A field robot's fertiliser tank needs four threaded connections, for valves, a level sensor and a suction tube. Design one piece that serves all four places; that makes 160 a year.

Take the tank's outer skin at the hole's centre as datum. The tank is HDPE, 5 mm thick, with a 25 mm hole. The skin round it is flat over 46 mm. The fittings have G1/2 male threads up to 12 mm long. At one place a 10 mm tube runs straight through into the tank, and the 13 mm weight for its end is put in by the same way.

The heaviest set of valves weighs 0.3 kg with its centre 35 mm to one side; at 5 g that is 0.5 N m. The liquid is 28% UAN, at under 0.05 bar. It attacks brass, copper and zinc, and a leak would drip on the pump and its wiring.

A leak-free joint to an HDPE tank is best made in the same plastic, so I turn the boss from HDPE rod and spin-weld it on. That needs a round part, and no seal or nut is left to work loose.

A 44 mm flange, 3 mm thick, is the weld face and stays within the 46 mm flat. A spigot of 24.9 mm centres it in the hole and ends flush with the tank's inner face. Its tip is tapered to find the hole.

The body is 32 mm across and stands 20 mm off the skin. G1/2 is tapped 14 mm deep, so a 12 mm stub never bottoms. That leaves 5.5 mm of wall outside the thread, where 0.5 N m gives only 0.2 MPa. Below the thread the bore narrows to 14 mm: the 13 mm weight goes through with 0.5 mm all round, and the 10 mm tube passes freely.

The part in build123d (millimetres):

```python
"""Tank boss."""

from build123d import *

G_HALF = 20.955
LEAD_IN = 0.5
TANK_WALL = 5
BOSS_HOLE, BOSS_FLANGE, BOSS_D, BOSS_H, BOSS_BORE, BOSS_THREAD = 25, 44, 32, 20, 14, 14
WELD_FLANGE_T = 3
BOSS_SPIGOT = BOSS_HOLE - 0.1
BOSS_CORE = (19.25, BOSS_THREAD + 4)
CUT = Mode.SUBTRACT


def rod(d, start, end, mode=Mode.ADD):
    """A round bar between two points, or between two heights on the z axis."""
    a, b = (Vector(p) if isinstance(p, (tuple, Vector)) else Vector(0, 0, p) for p in (start, end))
    with Locations(Plane((a + b) / 2, z_dir=b - a).location):
        Cylinder(d / 2, (b - a).length, mode=mode)


def half_section(*points):
    """The section of a turned piece, from diameters and heights."""
    with BuildSketch(Plane.XZ) as section:
        Polygon(*[(d / 2, z) for d, z in points], align=None)
    return section.sketch


with BuildPart() as boss:
    revolve(half_section((BOSS_BORE, -TANK_WALL), (BOSS_SPIGOT - 1, -TANK_WALL), (BOSS_SPIGOT, LEAD_IN - TANK_WALL), (BOSS_SPIGOT, 0), (BOSS_FLANGE, 0), (BOSS_FLANGE, WELD_FLANGE_T), (BOSS_D, WELD_FLANGE_T),
                         (BOSS_D, BOSS_H - LEAD_IN), (BOSS_D - 1, BOSS_H), (BOSS_BORE, BOSS_H)), Axis.Z)
    rod(G_HALF, BOSS_H - BOSS_THREAD, BOSS_H, CUT)  # G1/2
    rod(BOSS_CORE[0], BOSS_H - BOSS_CORE[1], BOSS_H, CUT)

result = boss.part
```
